A hollow aluminium leg on a field robot has a round 74 mm service opening in a flat, sloping seat, through which a fitter draws out a cable connector. The opening must be closed against rain, mud and hosing by a part that presses a 1.5 mm rubber gasket down to 1.25 mm; round the opening's centre the seat has four M4 threads, 72 mm apart down the slope and 96 across. It carries no load but the gasket's and a careless knock, comes off with hand tools, and is needed 120 times a year.

Nothing here needs a formed shape, so I use a flat plate, laser-cut from 5052-H32. Aluminium on an aluminium leg avoids a galvanic pair in the wet, and anodising protects the edges as well as the faces.

The outline is 92 × 116 mm, which puts every screw 10 mm from both edges and leaves at least 9 mm of sealing band beside the opening. The long gaps between screws are what could leak: the sheet must press the rubber midway along 96 mm as well as at the corners. A 3 mm sheet isn't stiff enough for that. Solid rubber with a modulus of about 3 N/mm², squeezed by a sixth, pushes back with 0.5 N/mm², so the two 9 mm bands beside the opening alone put 9 N on each millimetre of the span. A 3 mm plate, 92 mm wide, would bow by 5 × 9 × 96⁴ / (384 × 70 000 × 207) = 0.7 mm, where the squeeze is only 0.25 mm, and the seal could leak there. So the plate is 8 mm thick: it bows by 0.04 mm under the same load, and the rubber stays pressed midway too. It is fitted with M4 × 16 screws, which reach 16 - 8 - 1.25 = 6.75 mm into the leg's threads; the model below doesn't include them. The holes are 4.5 mm, and the corners have an 8 mm radius so that they don't catch leaves or hands. Tumbling breaks the edges before anodising.

The model, in CadQuery:

```python
"""Knee cover."""

import cadquery as cq

CLEAR = {3: 3.4, 4: 4.5, 5: 5.5, 6: 6.6, 8: 9, 10: 11, 12: 13.5}  # ISO 273 medium
COVER_T = 8  # stiff enough to press the gasket midway between the screws
KNEE_COVER = (92, 116)
KNEE_SCREWS = (72, 96)
KNEE_CORNER = 8

result = (
    cq.Workplane("XY")
    .box(*KNEE_COVER, COVER_T, centered=(True, True, False))
    .edges("|Z")
    .fillet(KNEE_CORNER)
    .faces(">Z")
    .workplane(origin=(0, 0, COVER_T))
    .rarray(*KNEE_SCREWS, 2, 2)
    .hole(CLEAR[4])
)
```
